We need the main plate of a quadcopter, 3,000 a year. Datum is its centre, y aft, in mm.

- M3 posts stand on it at (±15.5, -90), (±9.6, ±36) and (±10.5, 94).
- Four arms lie under it. Screws from below at (±21, ±31) clamp them and must find a thread in this plate.
- The board stack's M3 screws at (±15.25, ±15.25) also need a thread here.
- A transmitter is screwed on from below, M3 at (±15.25, 52.75) and (±15.25, 83.25).
- Smaller boards use M2 on 20 mm squares about (0, 0) and (0, 68).
- Two upright camera plates, 2.5 mm thick, stand at x = ±10.75 with 6 mm tabs at y = -95 and -67.
- Four heat pads, 23 x 7 mm, lie 15.3 mm from the centre on both axes and bring 14 W in hover with the full payload, and 25 W at the motors' rated torque.

Opposite arms press across the plate with about 550 N at full thrust. Keep it light.

Thrust, payload and heat all pass through this plate, so it is aluminium 6061-T6, 3 mm thick, drilled and routed from sheet and anodised. Between the middle and front windows 34 mm of plate carries the arms' push: 550 N / (34 × 3 mm²) = 5.4 MPa. The thickness therefore serves stiffness and the threads more than strength.

The eight places that need a thread have 4.2 mm holes for knurled press nuts, because 3 mm of tapped aluminium would wear with repeated repairs. The other M3 holes are 3.2 mm.

The outline is 53 mm wide over the arm roots and 43 mm beside the boards. Four rounded windows take out weight. The middle one is 14 x 20 mm, so it stays inside the ring of heat pads and leaves metal under each of them. The tab slots are 2.7 mm wide with round ends, which a 2 mm cutter can make, and the square tabs still enter them.

CAD program (build123d, mm):

```python
"""Deck."""

import math
from build123d import *

DECK_T = 3
CAGE_T = 2.5
M3_CLEAR = 3.2
M2_CLEAR = 2.2
PRESS_NUT_HOLE = 4.2
FRONT_POST, MID_POST, REAR_POST = (15.5, -90), (9.6, 36), (10.5, 94)
CLAMP_SCREW = (21, 31)
STACK_PITCH, SMALL_STACK_PITCH = 30.5, 20  # standard board patterns, M3 and M2
CAMERA_W = 19  # standard micro camera
CAMERA_Y = -85
TAB_L = 6
TAB_PLAY = 0.2
DECK_TAB_YS = (-95, -67)
VTX_Y = 68


def rounded(corners):
    """A polygon of (x, y, corner radius)."""
    if sum(a[0] * b[1] - a[1] * b[0] for a, b in zip(corners, corners[1:] + corners[:1])) < 0:
        corners = corners[::-1]
    points, bends = [Vector(x, y) for x, y, _ in corners], []
    for k, (p, (_, _, radius)) in enumerate(zip(points, corners)):
        back, on = (points[k - 1] - p).normalized(), (points[(k + 1) % len(points)] - p).normalized()
        leg = radius / math.tan(math.acos(max(-1, back.dot(on))) / 2)
        bends.append((p + back * leg, p + on * leg, -back))
    edges = []
    for k, (start, end, way) in enumerate(bends):
        if (start - bends[k - 1][1]).length > 1e-6:
            assert (start - bends[k - 1][1]).dot(way) > 0, f"no room for the radius at {corners[k]}"
            edges.append(Edge.make_line(bends[k - 1][1], start))
        if (end - start).length > 1e-6:
            edges.append(Edge.make_tangent_arc(start, way, end))
    return Face(Wire(edges))


def both_sides(half):
    """The corners of one side, and their mirror images in x."""
    return half + [(-x, y, r) for x, y, r in reversed(half) if x]


def pair(x, y):
    return [(-x, y), (x, y)]


def four(x, y, about=0):
    return pair(x, about - y) + pair(x, about + y)


def tab_slots(ys):
    """Slots for the tabs of both camera plates, with round ends that the tabs' corners enter."""
    corner = math.sqrt((CAGE_T + TAB_PLAY) ** 2 - CAGE_T ** 2)
    with BuildSketch() as sketch:
        with Locations([p for y in ys for p in pair((CAMERA_W + CAGE_T) / 2, y)]):
            SlotCenterToCenter(round(TAB_L + TAB_PLAY - corner, 1), CAGE_T + TAB_PLAY, rotation=90)
    return sketch.sketch


POSTS = pair(*FRONT_POST) + four(*MID_POST) + pair(*REAR_POST)
STACK_SCREWS = four(STACK_PITCH / 2, STACK_PITCH / 2)
VTX_SCREWS = four(STACK_PITCH / 2, STACK_PITCH / 2, VTX_Y)

wing = [(16.5, 44, 4), (17, 38.5, 3), (26.5, 36, 4), (26.5, 27, 4), (21.5, 22, 4)]  # its waist lies under the boards
nose = [(7.5, -100, 2), (10.5, -103, 2), (16, -98.5, 6), (19.8, -91, 6), (19.8, -85, 6), (16.5, -76, 10)]
tail = [(19.2, 49, 4), (19.2, 87, 4), (15.3, 91, 3), (15.3, 105, 4)]
with BuildPart() as deck:
    with BuildSketch():
        add(rounded(both_sides(nose + [(x, -y, r) for x, y, r in wing] + wing[::-1] + tail)))
        add(tab_slots(DECK_TAB_YS), mode=Mode.SUBTRACT)
        for y, length, width in ((CAMERA_Y + 2, 22, 11), (-56, 24, 13), (0, 20, 14), (VTX_Y, 36, 14)):  # lightening windows
            with Locations((0, y)):
                RectangleRounded(width, length, 5, mode=Mode.SUBTRACT)
    extrude(amount=DECK_T)
    with Locations(POSTS + VTX_SCREWS):
        Hole(M3_CLEAR / 2)
    with Locations(STACK_SCREWS + four(*CLAMP_SCREW)):
        Hole(PRESS_NUT_HOLE / 2)
    with Locations([p for y in (0, VTX_Y) for p in four(SMALL_STACK_PITCH / 2, SMALL_STACK_PITCH / 2, y)]):
        Hole(M2_CLEAR / 2)

result = deck.part
```
